Beneath the foot of a sextant's arm, this piece stops the arm from lifting, ends its swing and carries the hinged worm carrier. Take the pivot as origin, the arm along -y, heights from the frame's face. The arm's underside is at +1.4, with M4 clearance holes at (-16.5, -171.5) and (12.5, -171.5). The limb ends at radius 165, its back at -3; the rack behind reaches 162, with lugs to 164.5 starting 39.6 degrees from centre, to stop the arm at 32.5. The carrier's 3 mm hinge pin lies at -10.3, through (16.6, -168.1), 22 degrees from x. Its 20 mm hub starts 7 mm left of that point and needs 0.75 mm more for a spring. The carrier's top, at -7.3, must stop after 7 degrees; along the worm's bearing, on the pivot's side of the hinge, it stands higher, at -6.6. A 6 mm coil spring ends at (2.0, -184.2), height -0.6. Lifting force is 62 N; 300 a year, in spray.

One block does all three jobs, so I mill it from brass bar, from above and then from below, and paint it outside its fits.

The body is 7 mm high. A lip 2.3 mm thick reaches in to radius 162.6: 2.4 mm behind the limb, 0.6 mm clear of the rack. It leaves 0.3 mm of play, and the lifting force bends it to only about 5 MPa. The lip's ends, 20 mm either side of centre, meet the rack's lugs at 32.5 degrees.

Two ears, 4 mm thick and 20.75 mm apart, take the hub and its spring. They are reamed together to 2.99 mm, so the pin presses in and runs true.

The underside sits 1.7 mm above the carrier and extends 14 mm beyond the hinge; the carrier meets it after 6.9 degrees. Over the worm's bearing the gap is only 0.95 mm, but that side sinks on release. The coil spring sits in a 6.5 mm pocket, 5 mm deep. The M4 holes are blind, with 5.1 mm of thread.

CAD program (CadQuery, mm):

```python
"""Keeper. Under the arm's foot: its lip runs behind the limb, and its ears hold the carrier."""

import math
import cadquery as cq

PITCH = {1.6: 0.35, 2.5: 0.45, 3: 0.5, 4: 0.7}
WAVE_GAP = 0.75  # room of a small wave spring, which then pushes with 12 N
PIN_TIGHT = 0.01
REST_OUT = 0.4


def polar(r, angle):
    """A place by its radius from the pivot and its angle from the middle of the limb."""
    return r * math.sin(math.radians(angle)), -r * math.cos(math.radians(angle))


def on(place, x, y):
    """A point of a part's own plan, in the plan of what carries it."""
    return place.toWorldCoords((x, y, 0)).toTuple()[:2]


FRAME_T = 3
SCALE_T = 1
ARM_LOW = SCALE_T + REST_OUT
FOOT_SCREWS = [(-16.5, -171.5), (12.5, -171.5)]
TEETH = 720
LEAD = 1.3
WORM_D = 10
WORM_ANGLE, SLANT, MESH = 4.5, 22, 0.67  # at this depth the flanks bear, and crests and roots are 0.13 or more apart
LEAD_ANGLE = math.degrees(math.atan(LEAD / math.pi / (WORM_D - MESH)))
SKEW = SLANT - WORM_ANGLE + LEAD_ANGLE
RACK_R = TEETH * LEAD * math.cos(math.radians(LEAD_ANGLE)) / math.cos(math.radians(SKEW)) / math.tau
RACK_T = 3
RACK_IN = 147
WORM_Z = -FRAME_T - RACK_T - WORM_D / 2 + MESH
WORM_AT = cq.Plane(
    origin=(*polar(RACK_R, WORM_ANGLE), 0),
    xDir=(math.cos(math.radians(SLANT)), math.sin(math.radians(SLANT)), 0),
    normal=(0, 0, 1),
)  # x along the worm, y toward the pivot
CARRIER_T = 6
WORM_HUB = (8, -7)
HINGE_Y, HINGE_D, HINGE_L, EAR, EAR_HALF = -11, 3, 35, 4, 4  # hinge
HUB = (-27, WORM_HUB[1])
EARS = [HUB[0] - WAVE_GAP - EAR, HUB[1]]  # where each ear starts
HINGE_END = EARS[0] + HINGE_L
PAD_R = 7.5
PAD_AT = (HUB[0] + PAD_R, -20.5)  # the release pad, with the spring over it
SPRING_SEAT = (6.5, 3, 5)
KEEPER_HALF, KEEPER_IN, KEEPER_STEP, KEEPER_BACK, KEEPER_OUT, KEEPER_GAP, LIP_PLAY = 20, 162.6, 165.5, -18, -25, 1.7, 0.3  # keeper
KEEPER_LOW = WORM_Z + CARRIER_T / 2 + KEEPER_GAP

KEEPER_TAP = (4, 5.1, 6.2)
EAR_LOW = WORM_Z - CARRIER_T / 2

back = [on(WORM_AT, *p) for p in ((EARS[1] + EAR, KEEPER_BACK), (PAD_AT[0] + 5, KEEPER_OUT), (PAD_AT[0] - 5, KEEPER_OUT), (EARS[0], KEEPER_BACK))]
plan = [
    (-KEEPER_HALF, -RACK_IN),
    (KEEPER_HALF, -RACK_IN),
    (KEEPER_HALF, -KEEPER_STEP - 2),
    *back,
    (-KEEPER_HALF, FOOT_SCREWS[0][1] - 5),
]

inside = cq.Workplane("XY", origin=(0, 0, KEEPER_LOW)).circle(KEEPER_IN).extrude(ARM_LOW - KEEPER_LOW)
step = (
    cq.Workplane("XY", origin=(0, 0, -FRAME_T - LIP_PLAY))
    .circle(KEEPER_STEP)
    .extrude(ARM_LOW + FRAME_T + LIP_PLAY)
)
ears = (
    cq.Workplane(WORM_AT)
    .workplane(offset=EAR_LOW)
    .pushPoints([(x + EAR / 2, HINGE_Y) for x in EARS])
    .rect(EAR, 2 * EAR_HALF)
    .extrude(KEEPER_LOW - EAR_LOW)
)
hinge = (
    cq.Workplane(
        cq.Plane(
            origin=WORM_AT.toWorldCoords((HINGE_END, HINGE_Y, WORM_Z)),
            xDir=(0, 0, 1),
            normal=WORM_AT.xDir * -1,
        )
    )
    .circle((HINGE_D - PIN_TIGHT) / 2)
    .extrude(HINGE_L + 2)
)
spring_seat = (
    cq.Workplane("XY", origin=(*on(WORM_AT, *PAD_AT), KEEPER_LOW))
    .circle(SPRING_SEAT[0] / 2)
    .extrude(SPRING_SEAT[2])
)

tap_d, thread, depth = KEEPER_TAP
keeper = (
    cq.Workplane("XY", origin=(0, 0, KEEPER_LOW))
    .polyline(plan)
    .close()
    .extrude(ARM_LOW - KEEPER_LOW)
    .cut(inside)
    .union(ears)
    .cut(step)
    .copyWorkplane(cq.Workplane("XY", origin=(0, 0, ARM_LOW)))
    .pushPoints(FOOT_SCREWS)
    .cboreHole(tap_d - PITCH[tap_d], tap_d, thread, depth)
    .cut(spring_seat)
    .cut(hinge)
)

result = keeper
```
